- Closes a servo motor's frame, holds its rear bearing (152 N radial) and carries the encoder. Datum: frame joint; x and 0° toward the cables, angles anticlockwise seen from the shaft's end.
- Frame bore 74 mm. Encoder cover: joint 6 mm behind, bore 74.08 mm. A 1.5 mm O-ring in each.
- Bearing 28 x 8 mm, from 5 mm ahead to 3 mm behind; floats on a wave washer needing 1.5 mm. Its ring mustn't creep.
- Encoder: 20 mm pilot, seat 7 mm behind, M2.5 screws at radius 30, ±90°.
- Winding's latched header, 12.7 x 6.8 mm, at radius 27.2, -45°, reaches 7.7 mm behind.
- Winding's potted end fills radii 18 to 34 mm up to 0.2 mm ahead of the joint, and 18 to 37 mm from 4.3 mm ahead.
- Four 1.4 mm power cores enter at 0°, 3 mm behind, under an outlet block with M2 screws ±7.8 mm aside. One core ends in an M3 earth lug.
- M4 tie screws at (35.5, -20.5), M3 cover screws at (35.5, 20.5), and quarter turns. Tie heads lie under the cover.
- Hosed down; 20,000 a year.

This piece has pockets, windows and bosses on a thin web, so it is die-cast in A380 and turned from both sides.

Only 6 mm shows outside. Spigots of 73.96 mm reach 4 mm into frame and cover, each with an O-ring groove at its root. The bearing seat is 28.02 mm, with a groove 2 mm wide and 1.2 mm deep at the ring's middle: an O-ring there centres the floating ring and stops it creeping.

The web behind the bearing is 2.5 mm thick, stiffened by ribs. Two cored windows between radii 23.4 and 32.3 let the header and the power cores through.

The cores enter by a 9 x 3 mm slot. Round it a flat is milled 0.3 mm deep, as a true seat for the outlet's seal. The earth lug lies in a bare pocket that also keeps it from turning.

Tie heads sink 4.1 mm, which leaves 1.9 mm of metal under them.

CAD program (CadQuery, mm):

```python
"""Rear bracket. Z points ahead, to the shaft's end; z = 0 is the motor's flange face, so the frame joint lies at z = -63.5."""

from math import atan2, cos, degrees, hypot, radians, sin, tan
import cadquery as cq

SQUARE = 80
CHANNEL_AT = 25.5  # from the axis to each wall of a corner channel
CHANNEL_R = 7
LOBE_R = 2.2
SCREW_OUT, SCREW_ASIDE = 35.5, 20.5  # tie screws and cover screws, one in each lobe
DRAFT, CORE_DRAFT, CAST_R = 1, 3, 1.3
STOCK = 0.5  # on cast faces that are machined
FRAME_REAR = -63.5
COVER_FRONT = -69.5
BRACKET_T = FRAME_REAR - COVER_FRONT
STATOR_BORE = 74
SPIGOT_L, SPIGOT_FIT, SPIGOT_WALL, COVER_SPIGOT_WALL = 4, 0.04, 2.6, 3.5
GROOVE_W = 2
GROOVE_DEPTH = 1.2
LEAD_IN = 0.4
REAR_BEARING = (12, 28, 8, 17.1)  # 6001, floats
REAR_SEAT_Z = -58.5
CREEP_RING_Z = REAR_SEAT_Z - REAR_BEARING[2] / 2  # an O-ring centres the floating ring and keeps it from turning
SEAT_PLAY = 0.02
BOSS_D, RIB_T = 7, 3
WAVE_ROOM = 1.5
WEB_FRONT = REAR_SEAT_Z - REAR_BEARING[2] - WAVE_ROOM
WEB_REAR = -70.5  # the encoder's seat
REAR_HUB_R, WEB_BORE, PAD_Z = 17, 20, -64.5
TIE_HOLE = 4.5
TIE_SINK_D = 7.4
TIE_SINK = 4.1
EARTH_R, EARTH_ANGLE, LUG_ANGLE = 29.8, 60, -40  # on the encoder's side of the web
REAR_RIBS = (EARTH_ANGLE, 90, 135, 180, 225, 270)
LUG_L = 10
LUG_SINK, LUG_SINK_D, LUG_SLOT_W = 0.9, 6.6, 3.4  # a bare pocket that keeps the lug from turning
WAY_W = 9
WAY_H = 3
WAY_L = 7.5
WAY_Z = (FRAME_REAR + COVER_FRONT) / 2
WINDOW_IN, WINDOW_OUT, WINDOW_SPAN = 23.4, 32.3, 33  # one in the web for the power cores, one for their plug
STATOR_TURN = -45  # from the cable side to the slot that the power header stands over
BASE_SCREW_R = 30
BLOCK_W = 20
BLOCK_SINK = 0.3
BLOCK_SCREW_Y = 7.8
THREADS = {2: (0.4, 1.6), 2.5: (0.45, 2.05), 3: (0.5, 2.5), 4: (0.7, 3.3)}
BLOCK_TAP = (4.6, 5.5)


def polar(r, angle):
    return r * cos(radians(angle)), r * sin(radians(angle))


def pinwheel(x, y):
    return [(x, y), (-y, x), (-x, -y), (y, -x)]


def lean(height, angle=DRAFT):
    return abs(height) * tan(radians(angle))


TIES = pinwheel(SCREW_OUT, -SCREW_ASIDE)
COVER_SCREWS = pinwheel(SCREW_OUT, SCREW_ASIDE)
BASE_SCREWS = [(0, BASE_SCREW_R), (0, -BASE_SCREW_R)]
EARTH = polar(EARTH_R, EARTH_ANGLE)


def outline(*points):
    """A closed sketch from (x, y) corners; a third number rounds that corner."""
    sketch = cq.Sketch().polygon([p[:2] for p in (*points, points[0])])
    for x, y, size in (p for p in points if len(p) == 3):
        sketch.vertices(cq.selectors.NearestToPointSelector((x, y, 0))).fillet(size).reset()
    return sketch


def half_section(*points):
    """The section of a round feature, from (radius, z) corners; a third number rounds that corner."""
    return cq.Workplane("XZ").placeSketch(outline(*points))


def housing_section():
    """The square with its four bolt channels."""
    half = SQUARE / 2
    corners = []
    for a, b, c in zip(pinwheel(half, -CHANNEL_AT), pinwheel(half, CHANNEL_AT), pinwheel(CHANNEL_AT, CHANNEL_AT)):
        corners += [(*a, LOBE_R), (*b, LOBE_R), (*c, CHANNEL_R)]
    return outline(*corners)


def cast_boss(r, foot, end):
    """The section of a pilot or spigot as cast, with draft and a fillet at its root."""
    buried = foot + (foot - end) / 10
    return half_section((0, buried), (r + 0.8, buried), (r + 0.8, foot), (r, foot, 0.6), (r - 0.2, end), (0, end))


def bays(plan, depth, draft):
    """The pockets between a casting's ribs, with their floors' corners rounded."""
    return cq.Workplane("XY").add(plan).extrude(-depth, taper=draft).faces("<Z").edges().fillet(0.7)


def blind_hole(d, depth):
    """A drilled hole with its 140 degree point, down from z = 0."""
    return half_section((0, 0), (d / 2, 0), (d / 2, -depth), (0, -depth - lean(d / 2, 20))).revolve()


def tapped_hole(size, thread, depth):
    """A blind metric thread, down from z = 0."""
    return blind_hole(THREADS[size][1], depth).union(cq.Workplane("XY").circle(size / 2).extrude(-thread))


def spigot_cut(bore, face, way):
    """What the lathe takes off a bracket to leave the joint face, the O-ring's groove and the spigot."""
    r, root, end = (bore - SPIGOT_FIT) / 2, bore / 2 - GROOVE_DEPTH, face + way * SPIGOT_L
    return half_section((SQUARE, face), (root, face), (root, face + way * GROOVE_W), (r, face + way * GROOVE_W),
                        (r, end - way * LEAD_IN), (r - LEAD_IN, end), (SQUARE, end))


def side_plane(x, z):
    """A seat on the cable side: its X runs along the motor's Y, its Y along the axis and its Z outward."""
    return cq.Workplane("YZ", origin=(x, 0, z))


def web_windows():
    """Cored through the rear bracket's web from the motor's side."""
    a, b = polar(WINDOW_IN, -WINDOW_SPAN / 2), polar(WINDOW_OUT, -WINDOW_SPAN / 2)
    c, d = polar(WINDOW_OUT, WINDOW_SPAN / 2), polar(WINDOW_IN, WINDOW_SPAN / 2)
    plan = (
        cq.Sketch()
        .segment(a, b)
        .arc(b, (WINDOW_OUT, 0.0), c)
        .segment(c, d)
        .arc(d, (WINDOW_IN, 0.0), a)
        .assemble()
        .vertices()
        .fillet(CAST_R)
        .reset()
    )
    window = (
        cq.Workplane("XY", origin=(0, 0, WEB_FRONT))
        .placeSketch(plan)
        .extrude(-(WEB_FRONT - WEB_REAR + STOCK), taper=CORE_DRAFT)
    )
    return [window.rotate((0, 0, 0), (0, 0, 1), turn) for turn in (0, STATOR_TURN)]


def rear_bracket_casting():
    """Like the bracket, it is drawn at its station on the axis."""
    front, rear = FRAME_REAR + STOCK, COVER_FRONT - STOCK
    nose, tail = FRAME_REAR + SPIGOT_L, COVER_FRONT - SPIGOT_L
    spigot, ring, back = STATOR_BORE / 2 + STOCK, STATOR_BORE / 2 - SPIGOT_WALL, STATOR_BORE / 2 - COVER_SPIGOT_WALL - STOCK
    seat, bore = REAR_BEARING[1] / 2 - STOCK, WEB_BORE / 2 - STOCK
    slope = lean(nose - PAD_Z, CORE_DRAFT)
    casting = (
        cq.Workplane("YX", origin=(0, 0, front))
        .placeSketch(housing_section())
        .extrude(front - rear, taper=DRAFT)
        .union(cast_boss(spigot, front, nose).revolve())
        .union(cast_boss(spigot, rear, tail).revolve())
    )
    # winding room and bearing seat in front; the encoder's room behind
    casting = casting.cut(
        half_section((0, nose + 1), (ring + slope, nose + 1), (ring + slope, nose), (ring, PAD_Z, 0.6), (REAR_HUB_R + slope, PAD_Z, 0.6), (REAR_HUB_R, nose),
                     (seat + 0.1, nose), (seat - 0.3, WEB_FRONT + STOCK, 0.8), (bore - 0.2, WEB_FRONT + STOCK), (bore, WEB_REAR - STOCK),
                     (back, WEB_REAR - STOCK, 0.6), (back + 0.2, tail), (0, tail)).revolve()
    )
    # bays between six ribs and three screw bosses; the widest takes the power cores
    plan = (
        cq.Sketch()
        .push([cq.Location((0, 0, 0), (0, 0, 1), 180)])  # the circles' seams fall in a rib
        .circle(ring - 0.6)
        .circle(REAR_HUB_R + slope + 0.6, mode="s")
        .reset()
    )
    for angle in REAR_RIBS:
        plan.push([polar(SQUARE / 2, angle)]).rect(SQUARE, RIB_T, angle, mode="s").reset()
    for x, y in (EARTH, *BASE_SCREWS):
        plan.push([(1.2 * x, 1.2 * y)]).slot(0.4 * hypot(x, y), BOSS_D, degrees(atan2(y, x)), mode="s").reset()
    # the bosses' sides are already smooth abreast of the screws
    rounded = [
        face.fillet2D(CAST_R, [v for v in face.Vertices() if abs(hypot(v.X, v.Y) - BASE_SCREW_R) > 1])
        for face in plan
    ]
    casting = casting.cut(bays(rounded, PAD_Z - WEB_FRONT, 2 * CORE_DRAFT).translate((0, 0, PAD_Z)))
    for window in web_windows():
        casting = casting.cut(window)
    return casting


nose, tail, ring = FRAME_REAR + SPIGOT_L, COVER_FRONT - SPIGOT_L, STATOR_BORE / 2 - COVER_SPIGOT_WALL
seat = (REAR_BEARING[1] + SEAT_PLAY) / 2
bracket = (
    rear_bracket_casting()
    .cut(spigot_cut(STATOR_BORE, FRAME_REAR, 1).revolve())
    .cut(spigot_cut(STATOR_BORE, COVER_FRONT, -1).revolve())
)
# bearing seat, the encoder's pilot bore and its seat
bracket = bracket.cut(
    half_section((0, nose), (seat + LEAD_IN, nose), (seat, nose - LEAD_IN), (seat, WEB_FRONT), (WEB_BORE / 2, WEB_FRONT), (WEB_BORE / 2, WEB_REAR + LEAD_IN),
                 (WEB_BORE / 2 + LEAD_IN, WEB_REAR), (ring, WEB_REAR), (ring, tail), (0, tail)).revolve()
)
bracket = bracket.cut(
    cq.Workplane("XY", origin=(0, 0, CREEP_RING_Z))
    .circle(REAR_BEARING[1] / 2 + GROOVE_DEPTH)
    .extrude(GROOVE_W / 2, both=True)
)
cover_side = cq.Workplane("XY", origin=(0, 0, COVER_FRONT))
pads = cq.Workplane("XY", origin=(0, 0, PAD_Z))
bracket = (
    bracket
    .cut(cover_side.pushPoints(TIES).circle(TIE_HOLE / 2).extrude(BRACKET_T))
    .cut(cover_side.pushPoints(TIES).circle(TIE_SINK_D / 2).extrude(TIE_SINK))
    .cut(cover_side.pushPoints(COVER_SCREWS).circle(3 / 2).extrude(BRACKET_T))
    .cut(pads.pushPoints(BASE_SCREWS).circle(2.5 / 2).extrude(WEB_REAR - PAD_Z))
    .cut(pads.pushPoints([EARTH]).circle(3 / 2).extrude(WEB_REAR - PAD_Z))
)
lug = cq.Workplane(cq.Plane((*EARTH, WEB_REAR), (*polar(1, LUG_ANGLE), 0), (0, 0, 1)))
bracket = (
    bracket
    .cut(lug.circle(LUG_SINK_D / 2).extrude(LUG_SINK))
    .cut(lug.pushPoints([(LUG_L / 2, 0)]).slot2D(LUG_L + LUG_SLOT_W, LUG_SLOT_W).extrude(LUG_SINK))
)
# the outlet block's seat and threads, and the power cores' way
seat = side_plane(SQUARE / 2 - BLOCK_SINK, WAY_Z)
thread = tapped_hole(2, *BLOCK_TAP).val()
bracket = (
    bracket
    .cut(seat.slot2D(WAY_W, WAY_H).extrude(-WAY_L))
    .cut(seat.rect(BLOCK_W, BRACKET_T + 1).extrude(1))
    .cut(seat.pushPoints([(-BLOCK_SCREW_Y, 0), (BLOCK_SCREW_Y, 0)]).eachpoint(lambda loc: thread.moved(loc), True))
)

result = bracket
```
